We need the side plates that hold the rear wheels of a rolling engine stand. Two of them straddle each wheel, 34 mm apart, and hang from the underside of a 50.8 mm wide steel beam. The beam is a square tube with corners rounded to 5 mm, so the middle 40.8 mm of its underside is flat.

Take the axle as datum. The beam's underside is 60 mm above it and the floor 35 mm below. The axle is an M10 bolt, in a 14.3 mm bush that the plates clamp. The wheel is 70 mm in diameter and turns on the bush.

Each plate carries 1.0 kN upward from the axle. Allow the same again fore and aft, for when the wheel meets a joint in the floor. The stand lives in a damp, oily workshop. Four go into each stand, so 12,000 a year.

At 12,000 a year a stamping die pays, so this is a flat blank of 4.76 mm S355, welded along its top edge and powder coated with the beam.

The top is 50.8 mm wide, the full width of the beam, to give the weld its length and to stand up to knocks. A 1.0 kN push at the axle, 60 mm down, gives 60 N m. On the 40.8 mm of edge that meets the flat of the beam that is about 45 MPa.

From 30 mm above the axle the sides run in to a rounded tip, which saves steel where little is needed. The tip ends 15 mm below the axle and so stays about 20 mm off the floor. The 10.5 mm hole passes the M10 bolt with room for the coat. At least 5.2 mm of metal remains beside it, more than the plate's thickness, so the punched edge holds its shape.

CAD program (OpenSCAD, mm):

```openscad
// Wheel cheek. Origin on the axle; the edge at +y is welded under the rear beam.

$fn = 96;

TUBE = 50.8;
CHEEK_T = 4.76;
M10_HOLE = 10.5;
CASTER_H = 95;
WHEEL_D = 70;
AXLE_Z = WHEEL_D / 2;
AXLE_DROP = CASTER_H - AXLE_Z;
CHEEK_KNEE = 30;
CHEEK_POINT = 25;
CHEEK_TIP_R = 7;
CHEEK_CORNER = 3;

eps = 0.01;

// angle between each sloping edge and the y axis
slope = atan2(TUBE / 2, CHEEK_KNEE + CHEEK_POINT);

// x, y from the axle
module cheek_outline() {
    hull() {
        translate([0, -CHEEK_POINT + CHEEK_TIP_R / sin(slope)])
            circle(r = CHEEK_TIP_R);
        for (side = [-1, 1],
             y = [CHEEK_KNEE + CHEEK_CORNER * tan(slope / 2), AXLE_DROP - CHEEK_CORNER])
            translate([side * (TUBE / 2 - CHEEK_CORNER), y])
                circle(r = CHEEK_CORNER);
    }
}

module cheek() {
    difference() {
        linear_extrude(height = CHEEK_T)
            cheek_outline();
        translate([0, 0, -eps])
            cylinder(d = M10_HOLE, h = CHEEK_T + 2 * eps);
    }
}

cheek();
```
